The flat back of a darkroom door carries its fittings and presses a foam seal round a frame opening 372 mm wide, 31 to 375 mm above the bench. From the centreline and the bench, a 36 N magnetic catch 196.5 mm right at 142 mm holds it 4 mm off the frame, against a switch plunger 196 mm right at 175 mm; hinge screws sit 196 mm left at 71, 93, 237 and 259 mm, on a 3 mm steel strip. It fits inside an ABS skin 405 mm wide and 17.4 to 388.6 mm high, leaning in 23 degrees a side above 285 mm, with eight screw blocks, the widest pair 393 mm apart; a window housing needs 190 mm of width from 152 to 355 mm, the screen's plug must be reached 30 mm left at 114 mm, its cable comes through a grommet in a 7 mm hole 195.5 mm left at 48 mm, a rubber bumper for the drawer is screwed on 168 mm right at 68 mm, and 250 a year work at 10 to 40 °C.

The catch pulls directly on this plate, so it has to be magnetic: DC01 steel, 1.2 mm, laser cut and left flat. A flat plate meets catch, plunger and foam seal in one plane. It reaches 15.6 mm past each side of the frame opening, which leaves room for all three.

The outline stays 1 mm inside the skin, and the block screws, 2.9 mm thick, pass 4 mm holes. Between the side blocks, 393 mm apart, ABS and steel differ by about 393 x 0.00007 x 15 K = 0.4 mm, or 0.2 mm at each end. The holes allow 0.55 mm.

The window housing is welded round an opening of 190 x 203 mm. Below it, a 130 x 32 mm opening lets fingers plug in the screen after the door is closed up; a screwed hatch covers it.

The powder coat is black, since this face looks into the darkroom.

CAD program (build123d, mm):

```python
"""Door liner."""

from math import radians, tan
from build123d import *

sheet = 1.2
clinch3 = 4.2
clear4 = 4.5
small_bush = 7
half = 203
shoulder = 285
lean = 23
jamb_x = 195.5
overhang = 2
wall = 2.4
door_rim = (15, 391, 22, 9)
liner_play, block_screw, block_hole = 1, 8.5, 4  # room for the ABS to shrink and swell on the steel
well_half = 95
well_foot = 152
well_top = 355
hatch_z = 124
hatch_screws = [(-74, hatch_z), (74, hatch_z)]
bumper_at = (168, 68)
door_cable_at = (-jamb_x, 48)
knuckle = 3.5
door_hinges = (82, 248)
leaf_holes = (-11, 11)
liner_hole = 10.5
door_leaf_holes = [(liner_hole - half - knuckle, h + z) for h in door_hinges for z in leaf_holes]
side_block_z = 115


def edge_x(height, width=half):
    """Half the width at a height."""
    return width - max(height - shoulder, 0) * tan(radians(lean))


def rounded(corners, inset=0):
    """A polygon of (x, y, corner radius)."""
    with BuildSketch() as shape:
        Polygon(*[c[:2] for c in corners], align=None)
        for x, y, *radius in corners:
            if any(radius):
                fillet(shape.vertices().sort_by_distance((x, y, 0))[0], radius[0])
        if inset:
            offset(amount=-inset, kind=Kind.INTERSECTION)
    return shape.sketch


def mirrored(corners, inset=0):
    """The same from its right half."""
    return rounded([*corners, *[(-x, *rest) for x, *rest in reversed(corners)]], inset)


def gable(low, high, low_r=0, high_r=0, inset=0, width=half, knee_r=3):
    """The cabinet's outline between two heights."""
    knee = [(width, shoulder, knee_r)] if low < shoulder < high else []
    return mirrored([(edge_x(low, width), low, low_r), *knee, (edge_x(high, width), high, high_r)], inset)


def rim(sizes, inset=0):
    return gable(*sizes, inset, half + overhang, 20)


def holes(d, places, mode=Mode.SUBTRACT):
    with Locations(*places):
        Circle(d / 2, mode=mode)


def cutout(at, length, width, radius=0, rotation=0):
    with Locations(at):
        if radius:
            RectangleRounded(length, width, radius, rotation, mode=Mode.SUBTRACT)
        else:
            Rectangle(length, width, rotation, mode=Mode.SUBTRACT)


def on_rim(*places):
    """Blocks at (x, height, the way inward) on a shell's right half, and their twins."""
    return [Pos(s * x, h) * Rot(Z=90 + s * (a - 90)) for s in (-1, 1) for x, h, a in places]


on_slope = lambda height: (edge_x(height) + overhang, height, 180 + lean)
door_blocks = on_rim((140, door_rim[0], 90), (half + overhang, side_block_z, 180), on_slope(315), (102, door_rim[1], 270))

with BuildPart() as liner:
    with BuildSketch():
        add(rim(door_rim, wall + liner_play))
        cutout((0, (well_foot + well_top) / 2), 2 * well_half, well_top - well_foot, 1)
        cutout((0, hatch_z - 4), 130, 32, 3)
        holes(block_hole, [p * Pos(block_screw, 0) for p in door_blocks])
        holes(clinch3, [bumper_at, *hatch_screws])
        holes(clear4, door_leaf_holes)
        holes(small_bush, [door_cable_at])
    extrude(amount=sheet)

result = liner.part
```
